- It carries a small tracked machine on the inside of its rubber track, as idler or roller.
- Rolling radius: 70 mm, set by the track's path.
- The track's guide horns are 20 mm high and stand in two rows, 28 mm apart inside. The wheel runs between them.
- It turns on a fixed 17 mm axle through two sealed 6003 bearings, 17 × 35 × 10 mm. The axle's collar is 27.6 mm long, and each inner ring needs 0.2 mm of play beside it.
- Load: 2,500 N from the ground on a 2 g jolt and 2,500 N from the track at right angles, or 3,500 N together.
- Grit, mud and salt water at about 4 km/h.
- Number needed: 1,800 a year.

Rim, web and hub differ in thickness, and 1,800 a year justify a pattern, so the wheel is sand-cast in iron. Only the tread and the hub are then machined.

The 140 mm tread is 24 mm wide, which leaves 2 mm to the horns on each side. Its edges are bevelled. An 8 mm web joins it to a 50 mm hub with 4 mm fillets, and hub and rim taper so that the pattern draws.

The hub is 48 mm wide: two 10 mm bearings against shoulders 28 mm apart. With the axle's 27.6 mm collar, that gives each inner ring its 0.2 mm. The load turns relative to the wheel, so the outer rings are pressed in with 0.015 mm of interference, while the inner ones slide on the axle. Each bearing carries 1,750 N, against a static rating of about 3.2 kN.

The bore between the seats is 31 mm, which leaves a 2 mm shoulder. The outside is painted with the seats masked.

CAD program (build123d, mm):

```python
"""Wheel."""

import cmath
import math
from functools import cache
from build123d import *

LEAD_IN = 0.5
WHEEL_R, WHEEL_W, WHEEL_HUB_D, WHEEL_HUB_W, WHEEL_WEB = 70, 24, 50, 48, 8
B6003 = (17, 35, 10)
WHEEL_GRIP = 0.015


def xy(point):
    return point.real, point.imag


def turns(points, closed):
    """Each corner of a polygon with the way into it and the angle that it turns to the left."""
    spots = [complex(*p[:2]) for p in points]
    for i, spot in enumerate(spots):
        before, after = spot - spots[i - 1], spots[(i + 1) % len(spots)] - spot
        if not closed and i in (0, len(spots) - 1):
            before = after = after if i == 0 else before
        yield spot, before / abs(before), cmath.phase(after / before), (*points[i], 0)[2]


def trace(points, closed=True):
    """Lines through the points; a third number rounds that corner."""
    edges, ends = [], []
    for spot, way, turn, r in turns(points, closed):
        start = spot - way * r * math.tan(abs(turn) / 2)
        centre = start + way * 1j * math.copysign(r, turn)
        ends.append([centre + (start - centre) * cmath.rect(1, turn * f) for f in (0, 0.5, 1)])
    for i, (start, middle, end) in enumerate(ends):
        if (closed or i) and abs(start - ends[i - 1][2]) > 1e-6:
            edges.append(Edge.make_line(xy(ends[i - 1][2]), xy(start)))
        if abs(end - start) > 1e-6:
            edges.append(Edge.make_three_point_arc(xy(start), xy(middle), xy(end)))
    return Wire(edges)


def contour(points):
    face = Face(trace(points))
    return face if face.normal_at().Z > 0 else -face


def spin(profile, plane=Plane.XY, mode=Mode.ADD):
    """Revolves (radius, height) points about the plane's normal."""
    revolve(plane * (Plane.XZ * contour(profile)), Axis(plane.origin, plane.z_dir), mode=mode)


def wheel_half(stock=0):
    """Half the section of an idler from its hub's face to the face of its rim."""
    hub, rim, web = WHEEL_HUB_W / 2 + stock, WHEEL_W / 2, WHEEL_WEB / 2
    return [(WHEEL_HUB_D / 2 - 1, hub), (WHEEL_HUB_D / 2, web, 4), (WHEEL_R - 11, web, 4), (WHEEL_R - 10, rim, 2)]


@cache
def make_wheel():
    hub, seat = WHEEL_HUB_W / 2, (B6003[1] - WHEEL_GRIP) / 2
    half = [(seat - 2, hub - B6003[2]), (seat, hub - B6003[2]), (seat, hub - LEAD_IN), (seat + LEAD_IN, hub), *wheel_half(), (WHEEL_R - 1, WHEEL_W / 2), (WHEEL_R, WHEEL_W / 2 - 2)]
    with BuildPart() as part:
        spin([*half, *((p[0], -p[1], *p[2:]) for p in half[::-1])])
    return part.part


result = make_wheel()
```
